Positions are measured along the arm from its inner end.

- Holds one motor pod of an eight-rotor drone out from the body and hides its wiring: three 3 mm leads and one of 1.6 mm.
- Body clamp: 32.08 mm bore, gripping at 0 to 5 and 17 to 23 mm, with an M3 lock screw from above at 11 mm.
- Pod: its shoulder stands at 404 mm. A 30.1 mm spigot reaches 25 mm inward from there, with a 4.7 mm wide key underneath, 7 mm long. A 3 mm rivet enters from below, 17 mm in from the shoulder.
- Load: 24 N of thrust at 442 mm, upward, and 0.55 N m of motor torque about the vertical.
- The pod must stand upright to the clamp.
- Rain can get in and must get out.
- Low cost matters more than the last grams.
- 1,600 a year.

Thrust bends the tube most at the clamp's mouth: 24 N x 419 mm = 10.1 N m. A 32 x 0.8 mm tube has a section modulus of 597 mm³, so it sees 17 MPa, little for 6061-T6. Stiffness matters more, and the tip lifts only 0.9 mm. Carbon would be lighter, but cost decides for aluminium.

The tube is sawn to 404 mm. A 3.2 mm hole goes through both walls at 11 mm: the upper one takes the lock screw and the lower one drains. At the outer end a 5 mm slot, 8 mm deep, takes the pod's key, and a 3.2 mm hole takes the rivet. All are cut in one set-up, because the lock hole and the slot together decide whether the pod stands upright. The 30.4 mm bore leaves 0.15 mm a side for glue round the spigot.

CAD program (build123d, mm):

```python
"""Arm. From its root at x = 0 out to the pod."""

from build123d import *

ROTOR_R = 550
ROOT_R = 108  # where the arm begins
CLAMP_L = 24
CLAMP_STOP = 1
CLAMP_R = ROOT_R - CLAMP_STOP + CLAMP_L / 2
ARM_D, ARM_WALL = 32, 0.8
NECK_END = 38  # from the motor's axis
ARM_L = ROTOR_R - NECK_END - ROOT_R
ARM_HOLE = 3.2
KEY_SLOT = 5
KEY_L = 8
POD_RIVET_AT = 17

with BuildPart() as arm:
    with BuildSketch(Plane.YZ):
        Circle(ARM_D / 2)
        Circle(ARM_D / 2 - ARM_WALL, mode=Mode.SUBTRACT)
    extrude(amount=ARM_L)
    with Locations((CLAMP_R - ROOT_R, 0, 0)):  # the lock screw enters the upper hole; the lower one drains
        Cylinder(ARM_HOLE / 2, 2 * ARM_D, mode=Mode.SUBTRACT)
    with BuildSketch():
        with Locations((ARM_L, 0)):
            SlotOverall(2 * KEY_L, KEY_SLOT)
        with Locations((ARM_L - POD_RIVET_AT, 0)):
            Circle(ARM_HOLE / 2)
    extrude(amount=-ARM_D, mode=Mode.SUBTRACT)

result = arm.part
```
